Four of these rollers keep the nose of a 25 g toy car off the wall of the clear tube that it drives through.
- Each turns on a fixed 1.0 mm steel pin, 12.3 mm from the car's long axis, and rolls along the tube.
- The fork's cheeks are 2.9 mm apart and end 14.5 mm from the long axis; the fork's hub has a radius of 7.2 mm.
- Tube bore: 36 to 38 mm. The circle round the four rollers needs at least 3 mm of play in it, for bends.
- Speed 2.7 m/s; normal load up to 0.8 N, in a bend of 100 mm radius, and now and then a 10 N push from a finger.
- On a flat floor the roller leans 45 degrees and runs on its edge.
- Household dust; greased once, at assembly.
- 400,000 a year.

Diameter comes first. At 8 mm the roller reaches 16.3 mm from the long axis: 1.8 mm beyond the cheeks, so they can't rub, and 1.1 mm clear of the hub. The circle round all four is 32.6 mm, which leaves 3.4 mm of play in the smallest tube.

At 2.7 m/s it turns at about 6,400 rpm and rubs on its pin at 0.39 m/s. In the tightest bend 0.8 N bears on 1.0 x 2.0 mm of pin, or 0.4 MPa, which makes 0.16 MPa·m/s. Dry acetal stands only about 0.1 without a break, but here the pin is greased and the load lasts no longer than the bend, so it needs no bearing. The bore is 1.15 mm, and the lead-ins at its ends hold grease.

The width of 2.6 mm leaves 0.3 mm of side play. Both sides are dished 0.4 mm between a small hub and the rim, which leaves little area to rub on the cheeks. The mould's gate sits in that dish, where its stub can't rub. The rim's edges are rounded 0.8 mm for running at a lean.

The part in CadQuery (millimetres):

```python
"""Guide roller. Its origin is its own middle, not the car's long axis, and Z runs along its pin."""

import cadquery as cq

RUN = 0.15  # a running bore is this much over its pin
LEAD_IN = 0.3
GUIDE_ROLLER_D, ROLLER_WIDTH, ROLLER_EDGE_R = 8, 2.6, 0.9
ROLLER_HUB_R, ROLLER_DISH = 0.95, 0.4  # the gate lies in a groove round the hub
PIN_D = 1


def both_flanks(corners):
    """A section's corners in the upper half, and their mirror images in the lower."""
    return [*corners, *[(u, -v) for u, v in reversed(corners)]]


d = GUIDE_ROLLER_D

bore, half = (PIN_D + RUN) / 2, ROLLER_WIDTH / 2
rim = d / 2 - ROLLER_EDGE_R
side = [
    (rim + 0.05, half),
    (rim, half - ROLLER_DISH),
    (ROLLER_HUB_R + 0.05, half - ROLLER_DISH),
    (ROLLER_HUB_R, half),
    (bore + 0.6 * LEAD_IN, half),
    (bore, half - LEAD_IN),
]
corners = both_flanks([(d / 2, half), *side])
section = (
    cq.Sketch()
    .polygon([*corners, corners[0]])
    .vertices(">X")
    .fillet(ROLLER_EDGE_R - 0.1)
    .reset()
)

result = cq.Workplane("XZ").placeSketch(section).revolve(360, (0, 0, 0), (0, 1, 0))
```
